A weather cover for the short mast that carries the main lidar on a driverless vehicle.

- Datum: the mast's axis at roof level; x forward, z up.
- The inner post ends in a round plate, 128 mm across, with its top at z 202. The lidar's pedestal, 140 mm across at its foot, stands above. Four M4 screws on a 114 mm circle, at 45 degrees to x and y, clamp pedestal to plate through the cover.
- The lidar's cable and plug need a 22 mm passage at x −34.
- Rear: a light bar, 228 × 36, on an M16 stud at z 118. Front: an M20 camera at z 90.
- The foot rests on a soft seal, 2 mm thick when pressed, at roof level.
- The post carries the lidar's weight; the cover only keeps out rain and sun.
- Available room: x −140 to 100, 480 mm wide.
- 300 needed a year.

Since the post takes the load, a thin shell is enough. I vacuum-form it from ASA with a nominal 3 mm wall.

The plan has six sides. It measures 444 mm across at the foot and 244 at the top, so the side walls lean in strongly. The front wall leans least, by 10 mm in 205, or 2.8 degrees, and still leaves the tool. Flat walls at front and rear give camera and light bar true seats: at the light's height the rear wall is about 328 mm wide, against a bar of 228.

The top lies at z 205, so its 3 mm skin fits exactly between post plate and pedestal, and the four screws hold the cover too. They pass 5 mm holes.

The lower edge stops at z 2, on the pressed seal. The other openings are drilled: 22 mm for the cable, 16.5 for the lamp and 20.5 for the camera.

The model, in build123d:

```python
"""Mast cover. The origin lies on the vehicle's ground line, midway between its axles; the brief's datum is at x 890, z 1210 here."""

import math
from functools import cache
from build123d import *

CUT, KEEP = Mode.SUBTRACT, Mode.INTERSECT
Y = Vector(0, 1, 0)


def sin(degrees):
    return math.sin(math.radians(degrees))


def cos(degrees):
    return math.cos(math.radians(degrees))


def ring_of(pcd, count, start=0, centre=(0, 0)):
    return [(centre[0] + pcd / 2 * cos(start + 360 * k / count), centre[1] + pcd / 2 * sin(start + 360 * k / count)) for k in range(count)]


def corners(width, height, centre=(0, 0)):
    return [(centre[0] + a * width / 2, centre[1] + b * height / 2) for a, b in ((-1, -1), (1, -1), (1, 1), (-1, 1))]


def both_sides(half):
    """An outline that is symmetric about its first axis."""
    return [*half, *((p[0], -p[1], *p[2:]) for p in reversed(half))]


def outline(points):
    """A sketch through corners (u, v) or (u, v, radius)."""
    if not isinstance(points, list):
        return points
    edges, ends = [], []
    for before, corner, after in zip([points[-1], *points], points, [*points[1:], points[0]]):
        here = Vector(corner[:2])
        if len(corner) < 3 or not corner[2]:
            ends.append((here, here))
            continue
        a, b = (Vector(before[:2]) - here).normalized(), (Vector(after[:2]) - here).normalized()
        half, radius = a.get_angle(b) / 2, corner[2]
        ends.append((here + a * radius * cos(half) / sin(half), here + b * radius * cos(half) / sin(half)))
        edges.append(Edge.make_three_point_arc(ends[-1][0], here + (a + b).normalized() * radius * (1 / sin(half) - 1), ends[-1][1]))
    edges += [Edge.make_line(p[1], q[0]) for p, q in zip(ends, ends[1:] + ends[:1]) if (p[1] - q[0]).length > 1e-6]
    face = Face(Wire.combine(edges, tol=1e-6)[0])
    return face if face.normal_at().Z > 0 else -face


def oblong(width, height, radius=0, centre=(0, 0)):
    return outline([(*p, radius) for p in corners(width, height, centre)])


def disc(diameter, centre=(0, 0)):
    return Face(Wire.make_circle(diameter / 2, Plane((*centre, 0))))


def across(axis, level):
    """The sketch plane square to an axis: (y, z) for "x", (x, z) for "y", (x, y) for "z"; or a plane of its own."""
    return axis.offset(level) if isinstance(axis, Plane) else {"x": Plane.YZ, "y": Plane.XZ, "z": Plane.XY}[axis].offset(-level if axis == "y" else level)


def pad(axis, start, end, sketch, mode=Mode.ADD, taper=0):
    """Extrudes a sketch from one level to another; a taper narrows it on the way."""
    way = across(axis, end).origin - across(axis, start).origin
    face = across(axis, start) * outline(sketch)
    if taper and face.normal_at().dot(way) < 0:
        face = -face
    return extrude(face, amount=way.length, dir=way.normalized(), taper=taper, mode=mode)


def block(xs, ys, zs, mode=Mode.ADD, radius=0):
    return pad("z", *zs, oblong(abs(xs[1] - xs[0]), abs(ys[1] - ys[0]), radius, (sum(xs) / 2, sum(ys) / 2)), mode)


def bosses(axis, start, end, diameter, centres=((0, 0),), mode=Mode.ADD):
    return pad(axis, start, end, Sketch([disc(diameter, c) for c in centres]), mode)


def holes(axis, start, end, diameter, centres=((0, 0),)):
    return bosses(axis, start, end, diameter, centres, CUT)


def frustum(axis, start, first, end, second, mode=Mode.ADD):
    return loft([across(axis, start) * outline(first), across(axis, end) * outline(second)], ruled=True, mode=mode)


SKIN = 3
SEAM = 2
BAND_Y = 300
BAND_RISE = 62
CREASE_X = 932
CREASE_Z = 1148
ROOF_Z = CREASE_Z + BAND_RISE
END_RISE = 59
END_CROWN = 42
END_X = CREASE_X + END_RISE + END_CROWN
MAST_X, MAST_TOP = 890, 1415
MAST_FOOT_PLAN, MAST_TOP_PLAN = ((752, 222), (880, 212), (974, 118)), ((780, 122), (880, 114), (964, 30))
MAST_LAMP_Z = 1328
MAST_CAMERA_Z = 1300
CAMERA_D = 20


def mast_plan(z, inset):
    """The mast's six-sided plan at a height."""
    share = (z - ROOF_Z) / (MAST_TOP - ROOF_Z)
    foot, top = [[Vector(p) for p in both_sides(plan)] for plan in (MAST_FOOT_PLAN, MAST_TOP_PLAN)]
    walls = []
    for k in range(6):
        along = (foot[k] - foot[k - 1]).normalized()
        normal = Vector(-along.Y, along.X)
        drawn_in = normal.dot(foot[k] + foot[k - 1] - top[k] - top[k - 1]) / 2
        walls.append((normal, normal.dot(foot[k]) - share * drawn_in - inset * math.hypot(1, drawn_in / (MAST_TOP - ROOF_Z))))
    return [((c * m.Y - d * n.Y) / n.cross(m).Z, (d * n.X - c * m.X) / n.cross(m).Z, 14 - inset) for (n, c), (m, d) in zip(walls, walls[1:] + walls[:1])]


@cache
def mast_body(inset):
    low = ROOF_Z - 220
    with BuildPart() as body:
        frustum("z", low, mast_plan(low, inset), MAST_TOP - inset, mast_plan(MAST_TOP - inset, inset))
        fillet(body.edges().group_by(Axis.Z)[-1], 8 - inset)
    return body.part


def mast_wall(z, front):
    """The outer face of the mast's front or rear wall at a height."""
    low, high = [Vector(mast_plan(h, 0)[2 if front else 0][0], 0, h) for h in (z, z + 1)]
    way = Y if front else -Y
    return Plane(low, x_dir=way, z_dir=way.cross(high - low))


PEDESTAL_SCREWS, LIDAR_CABLE, LIDAR_HOLE = ring_of(114, 4, 45, (MAST_X, 0)), (MAST_X - 34, 0), 22

with BuildPart() as cover:
    add(mast_body(0))
    block((0, END_X), (-BAND_Y, BAND_Y), (ROOF_Z + SEAM, MAST_TOP + 1), KEEP)
    add(mast_body(SKIN), mode=CUT)
    holes("z", MAST_TOP - 5, MAST_TOP, 5, PEDESTAL_SCREWS)
    holes("z", MAST_TOP - 5, MAST_TOP, LIDAR_HOLE, [LIDAR_CABLE])
    holes(mast_wall(MAST_LAMP_Z, False), -5, 1, 16.5)
    holes(mast_wall(MAST_CAMERA_Z, True), -5, 1, CAMERA_D + 0.5)

result = cover.part
```
